- Job: seal the joint between a fixed water channel and a lift-out filter basket in a pool cleaner, so that dirty water can't bypass the filter.
- Datum: centre of the channel's mouth, Z up.
- Channel: ABS, opening 149.8 x 33.3 mm at Z 0, narrowing downward at 0.6 degrees a side. The rim round it is 1.9 mm wide.
- Basket: a flat ceiling at Z 3.5 comes straight down on the seal. Its side walls stand 79 mm from the centre at both ends, and 20 mm from it along one long side. A latched lid holds the basket down.
- Openings in that ceiling: a slot for the water, 136 x 19 mm, its edge 14.25 mm from the centre on the walled long side. On the other side three soft flap studs, 11.75 mm from the centre, hang 2.5 mm below the ceiling with heads 5.2 mm across.
- Flow: upward, 7 m³/h. The pump sucks on the outside of the channel, so pressure inside is higher.
- The basket is lifted out after each run. The seal must stay behind.
- Chlorinated water, 15 to 35 °C.
- 40,000 a year.

The basket is of polypropylene, which floats, so the latched lid presses it down on the seal. The seal must touch firmly yet press lightly, so that the lid still shuts easily. A thin lip does that better than a solid gasket. I mould it in TPE of 50 Shore A.

The lip rises to 3.9 mm, which is 0.4 mm more than the gap. It thins from about 1 mm at its foot to 0.65 mm at its edge and leans inward, over the dirty water. The higher pressure inside then pushes it outward and up against the basket. Pressed down 0.4 mm, the lip's edge swings some 0.9 mm further in. There it touches the studs, which are soft too, and ends about 0.2 mm short of the slot. If the basket sits a little to one side and the lip slips into the slot, the slot's edge bears on the lip's outer face instead.

A skirt 5 mm deep fills the mouth with the same 0.6 degree draft, and gives the glue an area that holds when the basket is pulled away. A 1 mm flange rests on the rim and sets the height. It measures 153.4 x 36.9 mm, inside the basket's walls. The skirt's wall is only about 1 mm, to leave the channel open. Parting at the flange keeps the mould's outer seam off the lip. The bore narrows all the way up, so its core comes from below and leaves a second seam at the lip's inner top edge. The basket bears on the outer one, as the lip bends inward, but the inner edge must still be kept free of flash.

The model, in FreeCAD:

```python
"""Inlet seal. Its skirt sits in an inlet channel's mouth, on z = 0. Its lip leans toward the dirty side, whose pressure shuts it against the basket."""

import math

import FreeCAD as App
import Part
from FreeCAD import Vector

DRAFT, FINE_DRAFT = 1, 0.6
INLET_X, INLET_Y, INLET_OUT_Y, INLET_Z = 74, 84.5, 116, 100.5
INLET_MOUTH, LIP_PRESS = (2 * INLET_X + 1.8, INLET_OUT_Y - INLET_Y + 1.8), 0.4
RECESS_Z = 104


def pad(w, h, z0, z1, draft=DRAFT):
    """A block: w by h at z0, narrower by its draft at z1."""
    height = abs(z1 - z0)
    x, y, d = w / 2, h / 2, height * math.tan(math.radians(draft))
    block = Part.makeWedge(-x, 0, -y, -y + d, -x + d, x, height, y, y - d, x - d)
    block.rotate(Vector(0, 0, 0), Vector(1, 0, 0), 90 if z1 > z0 else -90)
    block.translate(Vector(0, 0, z0))
    return block


def rectangle(w, h, z):
    x, y = w / 2, h / 2
    corners = [(-x, -y), (x, -y), (x, y), (-x, y), (-x, -y)]
    return Part.makePolygon([Vector(px, py, z) for px, py in corners])


(l, w), tip = INLET_MOUTH, RECESS_Z - INLET_Z + LIP_PRESS


def ring(*rows):
    return [rectangle(l - 2 * inset, w - 2 * inset, z) for inset, z in rows]


flange = pad(l + 3.6, w + 3.6, 0, 1)
skirt = pad(l, w, 0, -5, draft=FINE_DRAFT)
lip = Part.makeLoft(ring((0.1, 1), (1.3, tip)), True, True)
opening = Part.makeLoft(ring((0.95, -5), (1.05, 1), (1.95, tip)), True, True)
seal = flange.fuse(skirt).fuse(lip).removeSplitter().cut(opening)

result = seal.removeSplitter()
Part.show(result)
```
